An animatronic elephant's trunk is a chain of steel links, and coupling bars pass the bend from one link to the next. Each end of two of these bars swings on a small pin fixed to a side plate. This brief is for that pin: 4 per figure, 96 a year.

- Side plate: steel, 4 mm thick, with a 10.2 mm hole. Its outer face is the datum.
- Bar: 6 mm thick, with a bronze bush of 10 mm bore. It needs 0.8 mm of end play, and its inner face must never come nearer than 1 mm to the plate.
- A size 8 retaining clip, 1 mm thick, keeps the bar on, so that it can be removed.
- Bar force: up to 6 kN across the pin when a visitor hangs from the trunk. The pin may then take a slight set, but must hold.
- Slow rocking of a few degrees, in humid air.
- The plate's inner side must stay flush, because other parts move there.

The bar runs close to the plate, which keeps the bending small. Its middle is at most 1 + 0.8 + 3 = 4.8 mm out, so 6 kN makes 29 N m. A 10 mm pin of S235 yields at its surface but bends through only at 39 N m, and welds cleanly.

The inner end is a spigot 10 mm in diameter and exactly 4 mm long, so it ends flush inside the plate. A 14 mm collar, 1 mm thick, stops against the plate and holds the bar off it. The journal is 9.96 mm in diameter for a running fit, and 6 + 0.8 = 6.8 mm long.

Next comes a groove 8 mm in diameter and 1.05 mm wide for the clip. It lies outside the bar, so it doesn't weaken the loaded part. A 2 mm end with a 0.5 mm chamfer finishes it, 14.85 mm long in all. It is turned complete from bar, then welded in. The weld lies at the spigot's inner end and is ground flush, as the bar leaves only 1 mm of height beside the collar.

To hold that weld, the spigot's end has a 2 mm chamfer, which the weld fills; the other 2 mm of the spigot centre it in the hole. The 29 N m pries the pin about the collar's edge, 7 mm from the axis, and so pulls with at least 4.1 kN on π × 10 × 2 = 63 mm² of weld. That is about 65 MPa, where a weld in S235 may take some 210 MPa. A 0.5 mm chamfer, as at the outer end, would be too weak: it gives the weld a quarter of the area, and so about 260 MPa.

The part in CadQuery (millimetres):

```python
"""Short stud. It starts at z = 0 on the plate's inner face; the brief's datum, the outer face, is at z = 4."""

import cadquery as cq

LINK_T = 4
WIDE_Y = 19
PIN_D = 10
BAR_Y = 20
BAR_W = 14
BAR_T = 6
CHAIN_PLAY = 0.8
RUN = 0.04
STUD_WELD = 2  # the chamfer at the spigot's inner end, which the weld fills


def clip_end(d, groove, clip):
    return [(groove, clip + 0.05), (d, 2)]


steps = [(BAR_W, BAR_Y - WIDE_Y), (PIN_D - RUN, BAR_T + CHAIN_PLAY), *clip_end(PIN_D - RUN, 8, 1)]
edge = 0.5

part = cq.Workplane("XY").circle(PIN_D / 2).extrude(LINK_T)
for d, length in steps:
    part = part.faces(">Z").workplane().circle(d / 2).extrude(length)

result = part.faces("<Z").edges().chamfer(STUD_WELD).faces(">Z").edges().chamfer(edge)
```
